- Carries three motor-driven lids that press down on tubes; 1,200 a year.
- Datum: instrument's middle x = 0, front seam y = 0, bench z = 0; mm. Lids at x 0 and ±98.
- Chassis walls: inner faces x ±177.5, M4 screws from outside at (y, z) = (60, 251), (136, 230), (136, 264).
- Each lid: a 75 long vertical rail on a face at y 154, centre z 283, M3 at 25 pitch; two buffers, M3, 10.5 to its left at z 249 and 317; a switch, M3, 27.5 to its right at z 305; a NEMA 17 motor standing on a face at z 335, axis y 122.
- Behind: driver boards on M3 pillars at 39 to either side of each lid, z 267 and 312. Wires pass through near z 251, 30 to the right of each lid.
- A steel box tube 30 × 20, 339 long, is welded on behind, y 158 to 188, z 221 to 241, and takes the twist.
- Load: each lid pushes up with 98 N at y 70.

Three lids push up with 294 N, 84 mm in front of the upright face: a moment of 25 N·m that wants to tip the part back. Two cheeks bent forward carry it to the chassis. They reach 108 mm, past the lids' line of force, so the load falls between screws that stand 76 mm apart. Of each cheek's 147 N, the front screw takes 147 × 66 / 76 = 128 N.

The top is bent forward as a shelf for the motors. One lid pushes its motor up with 98 N at 32 mm from the web. Over 83 mm of shelf, 4 mm thick, that gives about 14 MPa. Sheet of 4 mm also holds M3 and M4 threads, so no nuts are needed behind the rails.

Mild steel, laser-cut and bent, takes the weld to the tube, and both are zinc plated together afterwards. The motor holes have play, so each motor can settle to its nut. Three rounded openings of 24 × 18 mm let the wires through between rail and cheek or next lid.

The part in build123d (millimetres):

```python
"""Bulkhead."""

from types import SimpleNamespace
from build123d import *

X, Y, Z = Vector(1, 0, 0), Vector(0, 1, 0), Vector(0, 0, 1)
SIDES = (-1, 1)
CUT = Mode.SUBTRACT
LANE = 98
LANES = (-LANE, 0, LANE)
STEEL = 2
ALU = 4
PCB = 1.6
INNER = 177.5
OUTER = INNER + STEEL
SPREADER_TOP = 200
PELTIER = (40, 40, 3.5)
PAD_T = 0.25
BLOCK_Z = SPREADER_TOP + PELTIER[2] + 2 * PAD_T
TUBE_L = 21.5  # the standard tube of 21 with its cap; the lid takes 21 to 22.5
CAPS = BLOCK_Z + 2 + TUBE_L
LIFT = 10.5
PRESS = 4
LID_PLATE = (83, 45, 4)
SHOULDER = 16
CARRIER_T = 4
PLATE_Z = CAPS + LIFT
CARRIER_TOP = PLATE_Z + LID_PLATE[2] + SHOULDER
LID_SCREW_Y, WEB_Y, WEB_T, WEB_BOTTOM, WEB_TOP, LID_RAIL_Z = 122, 154, 4, 220, 335, 283
CHEEK = (108, 62)
RAIL_PITCH = 25
SLIDER_L = 45.4
BUFFER_D = 8
SLIDER_STEEL = 32.4  # the carriage's steel block between its plastic end caps, which the switches sense
TRIP = 1  # a lid's switch makes this far from the end of its travel
NEMA17 = (42.3, 31)


def seat(at, up=Z, along=None):
    return Location(Plane(at, x_dir=along, z_dir=up))


def grid(place, wide, long, z=0):
    return [place * Pos(a * wide / 2, b * long / 2, z) for a in SIDES for b in SIDES]


def turned(place):
    return place * Rot(180, 0, 0)


def guide(place, length, travel, drawn, buffer_side, switches):
    """A ball rail along x of place, with its screws, the buffers at both ends of its travel, and its switches."""
    count = (length - 10) // RAIL_PITCH + 1
    switches = [place * Pos(x, y) * Rot(0, 0, a) for x, y, a in switches]
    return SimpleNamespace(rail=place, slider=place * Pos(drawn, 0, 0), switches=switches, switch_screws=[p * Pos(3, 0, 8) for p in switches],
                           screws=[place * Pos((k - (count - 1) / 2) * RAIL_PITCH, 0, 3.5) for k in range(count)],
                           buffers=[place * Pos(s * (travel + SLIDER_L + BUFFER_D) / 2, buffer_side * 10.5) for s in SIDES])


def drive(place, frame, plate, nut_at=0, wall=0, spin=0):
    """A motor on a plate, with its screws, and its nut, whose tapped flange takes two screws that come through a wall."""
    nut = place * Pos(0, 0, nut_at)
    return SimpleNamespace(motor=place * Rot(0, 0, spin), screws=grid(place, frame[1], frame[1], plate), nut=nut, nut_screws=[nut * Pos(s * 8, 0, wall) for s in SIDES])


def board(place, size, holes, pegs=(), dowels=()):
    """A board about its middle, with the seats of its screws and the holes for a socket's pegs and for dowels."""
    return SimpleNamespace(place=place, size=size, holes=holes, pegs=pegs, dowels=dowels, screws=[place * Pos(x, y, PCB) for x, y in holes])


def walls(points):
    return [seat((s * OUTER, y, z), s * X) for s in SIDES for y, z in points]


LID_GUIDE = guide(seat((0, WEB_Y, LID_RAIL_Z), -Y, -Z), 75, LIFT + PRESS, -(LIFT + PRESS) / 2, -1, [(TRIP - (LIFT + PRESS + SLIDER_STEEL) / 2, 24.5, 90)])
LID_DRIVE = drive(seat((0, LID_SCREW_Y, WEB_TOP), -Z, Y), NEMA17, WEB_T, WEB_TOP - CARRIER_TOP, CARRIER_T)
DRIVER_BOARD = board(seat((0, WEB_Y + WEB_T + 8, 312), Y, -X), (88, 100), [(x, y) for x in (-39, 39) for y in (-45, 0)], [(34 + s * 6.2, -31.3) for s in SIDES])
BULKHEAD_SCREWS = walls([(60, 251), (136, 230), (136, 264)])


def block(xs, ys, zs, mode=Mode.ADD):
    with Locations((min(xs), min(ys), min(zs))):
        Box(*(abs(b - a) for a, b in (xs, ys, zs)), align=Align.MIN, mode=mode)


def drill(seats, d, depth):
    with Locations(*seats):
        Cylinder(d / 2, depth, align=(Align.CENTER, Align.CENTER, Align.MAX), mode=CUT)


def tap_guide(rail):
    drill(rail.screws + rail.buffers + rail.switch_screws, 3, 14)


def drill_motor(motor, play=0.7):
    """The motor floats in its holes, and is tightened with its nut run up close."""
    drill([turned(motor.motor)], 22.2 + play, ALU)
    drill(motor.screws, 3.4 + play, ALU)


def angle(corner, out, up, width, root, leg, t, r=None):
    """Bent sheet: root runs along out to the outside corner, and leg rises from there along up."""
    r = r or t
    with BuildPart() as bent:
        with BuildSketch(Plane(corner, x_dir=out, z_dir=out.cross(up))) as section:
            Polygon((-root, 0), (0, 0), (0, leg), (-t, leg), (-t, t), (-root, t), align=None)
            fillet(section.vertices().sort_by_distance((0, 0, 0))[0], r + t)
            fillet(section.vertices().sort_by_distance((-t, t, 0))[0], r)
        extrude(amount=width / 2, both=True)
    return bent.part


back = WEB_Y + WEB_T
with BuildPart() as bulkhead:
    block((-INNER + 12, INNER - 12), (WEB_Y, back), (WEB_BOTTOM, WEB_TOP - 12))
    add(angle((0, back, WEB_TOP), Z, -Y, 2 * LANE + 54, 16, back - LID_SCREW_Y + 21, WEB_T))
    add([angle((s * INNER, back, WEB_BOTTOM + CHEEK[1] / 2), s * X, -Y, CHEEK[1], 16, CHEEK[0], WEB_T) for s in SIDES])
    with BuildSketch(Plane.XZ.offset(-WEB_Y)):  # ways for the lids' wires
        with Locations(*[(x + 30, 251) for x in LANES]):
            RectangleRounded(24, 18, 5)
    extrude(amount=-WEB_T, mode=CUT)
    for x in LANES:
        with Locations((x, 0, 0)):
            tap_guide(LID_GUIDE)
            drill_motor(LID_DRIVE)
            drill(DRIVER_BOARD.screws, 3, 14)
    drill(BULKHEAD_SCREWS, 4, 8)

result = bulkhead.part
```
